A suction funnel leads dead fish into a duct under water, and this is its upper half. From the centre of the throat, z runs 305 mm to the mouth and y points up. At the throat it meets a steel duct of 254 mm outside diameter. At the mouth it meets a rod rim round an outline 602 × 296 mm with semicircular ends, centred at y = 64. The lower half joins it along both sides. On each of these seams, 77% of the way to the mouth, a water jet enters through a 20 mm bore at 35° to the surface. A camera above must see into the funnel through a mesh panel, which lies on the top from 62 to 278 mm along the slope and widens from 56 to 196 mm. A 7 kg fish may rest on the mouth in air. Twelve a year go into sea water.

Twelve a year don't justify a press tool, so the shape has to come from flat sheet. Straight lines run from throat to mouth everywhere: a flat triangle in the middle, with a quarter cone on each side. It is laser-cut from 2 mm 316 and rolled, then welded to the duct, the rim and the lower half.

The flat triangle is where the mesh can lie without being curved. Its window is the mesh's outline drawn in by 9 mm all round, which leaves a lap for the welds.

Splitting the funnel at the sides puts the seams through the jet ports. Each port is an ellipse of 35 × 20 mm, a 20 mm bore cut at 35°, and this half carries half of each as a notch in its edge.

The outside of the sheet follows the duct's and the mouth's outlines, so the thickness goes inwards.

CAD program (build123d, mm):

```python
"""Funnel top."""

import math
from build123d import *

X = Vector(1, 0, 0)
Z = Vector(0, 0, 1)
SIDES = (-1, 1)
DUCT_D = 254
FUNNEL_L = 305
FUNNEL_T = 2
THROAT_FLAT, MOUTH_R, MOUTH_FLAT, MOUTH_RISE = 1, 148, 153, 64
JET_AT = 0.77
JET_LEAN = 35
JET_BORE = 20
MESH_FROM = 62
MESH_TO = 278
MESH_HALF = (28, 98)
MESH_LAP = 9


def frame(origin, z, x):
    return Location(Plane(origin=origin, x_dir=x, z_dir=z))


def polar(r, angle):
    return r * math.cos(math.radians(angle)), r * math.sin(math.radians(angle))


def funnel_rule(side, angle):
    """The straight line on the funnel's outside from throat to mouth, and the outward normal along it. z runs to the mouth, y up."""
    c, s = polar(1, angle)
    throat = Vector(side * (THROAT_FLAT + DUCT_D / 2 * c), DUCT_D / 2 * s, 0)
    mouth = Vector(side * (MOUTH_FLAT + MOUTH_R * c), MOUTH_RISE + MOUTH_R * s, FUNNEL_L)
    out = Vector(side * c, s, 0)
    return throat, mouth, (out - Z * ((mouth - throat).dot(out) / FUNNEL_L)).normalized()


def on_funnel(side, angle, share):
    throat, mouth, normal = funnel_rule(side, angle)
    return frame(throat + (mouth - throat) * share, normal, mouth - throat)


PORTS = [on_funnel(s, 0, JET_AT) for s in SIDES]
PORT_HALF = (JET_BORE / 2 / math.sin(math.radians(JET_LEAN)), JET_BORE / 2)
TOP_FLAT = frame((0, DUCT_D / 2, 0), funnel_rule(1, 90)[2], -X)


def mesh_outline(inset=0):
    with BuildSketch() as outline:
        Polygon((-MESH_HALF[0], MESH_FROM), (MESH_HALF[0], MESH_FROM), (MESH_HALF[1], MESH_TO), (-MESH_HALF[1], MESH_TO), align=None)
        if inset:
            offset(amount=-inset, kind=Kind.INTERSECTION)
        fillet(outline.vertices(), 3)
    return outline.sketch


half = 1

edges = []
for end in (0, 1):
    arcs = [Edge.make_three_point_arc(*[funnel_rule(s, half * a)[end] for a in angles]) for s, angles in ((-1, (0, 45, 90)), (1, (90, 45, 0)))]
    edges.append([arcs[0], Edge.make_line(arcs[0] @ 1, arcs[1] @ 0), arcs[1]])
skin = Shell([Face.make_surface_from_curves(a, b) for a, b in zip(*edges)])
sheet = max((Solid.thicken(skin, t) for t in (FUNNEL_T, -FUNNEL_T)), key=lambda s: -s.bounding_box().size.X)
with BuildPart() as shell:
    add(sheet)
    with BuildSketch(*[Plane(port) for port in PORTS]):
        Ellipse(*PORT_HALF)
    extrude(amount=6, both=True, mode=Mode.SUBTRACT)
    if half > 0:
        extrude(TOP_FLAT * mesh_outline(MESH_LAP), 6, both=True, mode=Mode.SUBTRACT)  # window under the mesh

result = shell.part
```
